- Right side of a bench machine, taken off for service without tipping it. Two fans blow out through it.
- Datum: y from the front, z from the bench; outer face at x 175.
- Base plate: underside z 20, edge at x 171.
- Front neighbours end at y 44 up to z 188.5, and at y 212 above that. They carry tongues 4 mm wide, 1.6 mm high and 5 mm long at x 165.5: y 44, z 60 and 142; y 212, z 390.
- Rear panel: outer face y 458.5, with M3 nuts at x 165, z 45, 225 and 390. The lid's edge is at z 420.4.
- Fans: 74 mm openings at y 275, z 152.5 and 252.5, with one foam frame round both, 91 mm wide inside, that presses on this part.
- A 50 mm speaker is glued inside at y 97, z 144, by a rim 3 mm wide.
- No finger may reach a fan. The part must be earthed through its screws.
- 200 a year.

Sheet steel, 1.5 mm, is stiff enough once its edges are folded, and it carries the earth. The panel is laser cut, folded and powder coated, with the screw seats left bare. The outer cut edges are broken by 0.3 mm for hands and for the paint.

The bottom flange hooks under the base plate. The front flanges have slots of 5.2 x 2.8 mm for the three tongues. So the panel goes on from the side, slides forward, and needs only three screws at the rear, none from below. Their holes are 4.5 mm for M3, to take up the folds' tolerance.

Each fan gets a hexagonal field of 61 holes of 5 mm, about 1,200 mm² in all, which keeps fingers out. The field is 85 mm across its corners, inside the foam frame, so blown air can't return. The speaker has four rings of 2 mm slots, each ring held by two bridges. The outermost ends at radius 21, inside the speaker's glued rim, which begins at 22. A fifth ring, at radius 25, would run from radius 24 to 26: it would take 1 mm of the rim's 3 mm and open 1 mm past it into the case.

CAD program (CadQuery, mm):

```python
"""Right panel."""

import math
import cadquery as cq

HALF, REAR = 175, 460
SHEET = 1.5
SEAM = 0.4
EDGE_BREAK = 0.3  # on the panel's outer cut edges
SIDE_Y, SHOULDER_Y = 44, 212  # where the steel covers begin
SIDE_STEP_Z, LID_Z = 188.5, 420
VENT_Y, VENT_Z, VENT_PITCH, VENT_D, VENT_RINGS = 275, (152.5, 252.5), 10, 5, 4
SPEAKER_AT, GRILLE_R, GRILLE_SLOT = (97, 144), (5, 10, 15, 20), 2  # the slots end inside the speaker's glued rim, which begins at radius 22
TONGUES = [(SIDE_Y, 60), (SIDE_Y, 142), (SHOULDER_Y, 390)]  # hold the side panel's front edge
TONGUE_X = 165.5
TONGUE_W = 4
RIB = 1.8
SIDE_SCREW_X, SIDE_SCREW_Z = 165, (45, 225, 390)
BASE_Z = 20
CLEAR = {2: 2.4, 3: 3.4, 4: 4.5, 5: 5.5}
UP, DOWN, LEFT, FRONT, BACK = (0, 0, 1), (0, 0, -1), (-1, 0, 0), (0, -1, 0), (0, 1, 0)


def flange(a, b, out, up, height, t=SHEET):
    """A square bend of inner radius t and its leg. a to b: where the bend begins, on the sheet's outer face."""
    normal = cq.Vector(out).cross(cq.Vector(up))
    length = (cq.Vector(b) - cq.Vector(a)).dot(normal)
    s = math.sqrt(0.5)
    return (
        cq.Workplane(cq.Plane(a, out, normal))
        .moveTo(0, 0)
        .threePointArc((2 * t * s, 2 * t * (1 - s)), (2 * t, 2 * t))
        .lineTo(2 * t, height)
        .lineTo(t, height)
        .lineTo(t, 2 * t)
        .threePointArc((t * s, t * (2 - s)), (0, t))
        .close()
        .extrude(length)
    )


def arc_slot(r, first, last):
    """A round-ended grille slot along an arc about the speaker's middle, through the sheet."""
    half = GRILLE_SLOT / 2
    first, last = math.radians(first), math.radians(last)
    middle = (first + last) / 2

    def at(radius, angle, along=0):
        return (
            SPEAKER_AT[0] + radius * math.cos(angle) - along * math.sin(angle),
            SPEAKER_AT[1] + radius * math.sin(angle) + along * math.cos(angle),
        )

    return (
        cq.Workplane("YZ", origin=(HALF - SHEET, 0, 0))
        .moveTo(*at(r + half, first))
        .threePointArc(at(r + half, middle), at(r + half, last))
        .threePointArc(at(r, last, half), at(r - half, last))
        .threePointArc(at(r - half, middle), at(r - half, first))
        .threePointArc(at(r, first, -half), at(r + half, first))
        .close()
        .extrude(SHEET)
    )


def right_panel_sheet():
    bend, rings = 2 * SHEET, range(-VENT_RINGS, VENT_RINGS + 1)
    low, high, front, rear, step = BASE_Z - SHEET + bend, LID_Z - bend, SIDE_Y + SEAM + bend, REAR - bend, SIDE_STEP_Z - SEAM
    shoulder = SHOULDER_Y + SEAM + bend
    vents = [(VENT_Y + VENT_PITCH * (i + j / 2), z + VENT_PITCH * j * math.sqrt(3) / 2) for z in VENT_Z for i in rings for j in rings if abs(i + j) <= VENT_RINGS]
    part = (
        cq.Workplane("YZ", origin=(HALF - SHEET, 0, 0))
        .polyline([(front, low), (rear, low), (rear, high), (shoulder, high), (shoulder, step), (front, step)])
        .close()
        .pushPoints(vents)
        .circle(VENT_D / 2)
        .extrude(SHEET)
    )
    for r in GRILLE_R:
        bridge = math.degrees(2.2 / r)
        for start in (0, 180):
            part = part.cut(arc_slot(r, start + bridge, start + 180 - bridge))

    # Front flanges above and below the step, then bottom, top and rear
    part = (
        part.union(flange((HALF, shoulder, step + 2), (HALF, shoulder, high - 2), FRONT, LEFT, 15))
        .union(flange((HALF, front, low + 6), (HALF, front, step - 3), FRONT, LEFT, 15))
        .union(flange((HALF, front + 4, low), (HALF, rear - 4, low), DOWN, LEFT, 17))
        .union(flange((HALF, shoulder + 4, high), (HALF, rear - 8, high), UP, LEFT, 12))
        .union(flange((HALF, rear, low + 4), (HALF, rear, high - 4), BACK, LEFT, 17))
    )

    # Screw holes in the rear flange
    part = part.cut(
        cq.Workplane("XZ", origin=(0, REAR, 0))
        .pushPoints([(SIDE_SCREW_X, z) for z in SIDE_SCREW_Z])
        .circle(CLEAR[4] / 2)
        .extrude(SHEET)
    )

    # Slots for the tongues
    for y, z in TONGUES:
        part = part.cut(
            cq.Workplane("XZ", origin=(TONGUE_X, y, z))
            .rect(TONGUE_W + 1.2, RIB + 1)
            .extrude(-bend)
            .edges("|Y")
            .fillet(0.5)
        )
    return part


def edge_cutter(face, edge):
    """A diamond swept along an edge of a face, to break that edge."""
    if edge.geomType() == "LINE":
        path = cq.Edge.makeLine(edge.startPoint(), edge.endPoint())
    else:
        path = cq.Edge.makeThreePointArc(edge.startPoint(), edge.positionAt(0.5), edge.endPoint())
    start = path.startPoint()
    diamond = cq.Workplane(cq.Plane(start, face.normalAt(start), path.tangentAt(0))).polygon(4, 2 * EDGE_BREAK).val()
    return cq.Solid.sweep(diamond, [], path)


def is_bend(face):
    """True for the outer face of a bend."""
    return face.geomType() == "CYLINDER" and any(
        e.geomType() == "CIRCLE" and abs(e.radius() - 2 * SHEET) < 0.01 for e in face.Edges()
    )


sheet = right_panel_sheet()

# The outer skin: the panel's face, the bends and the legs next to them
face = sheet.faces(">X").val()
folds = {e.hashCode() for f in sheet.faces().vals() if is_bend(f) for e in f.Edges() if e.geomType() == "LINE"}
skin = [f for f in sheet.faces().vals() if any(e.hashCode() in folds for e in f.Edges())]
rim = [(f, e) for f in skin for e in f.outerWire().Edges() if e.hashCode() not in folds]

openings = [e for wire in face.innerWires() for e in wire.Edges()]
part = sheet.newObject(openings).chamfer(EDGE_BREAK)
broken = part.val().cut(*[edge_cutter(f, e) for f, e in rim]).clean()

result = cq.Workplane(obj=broken)
```
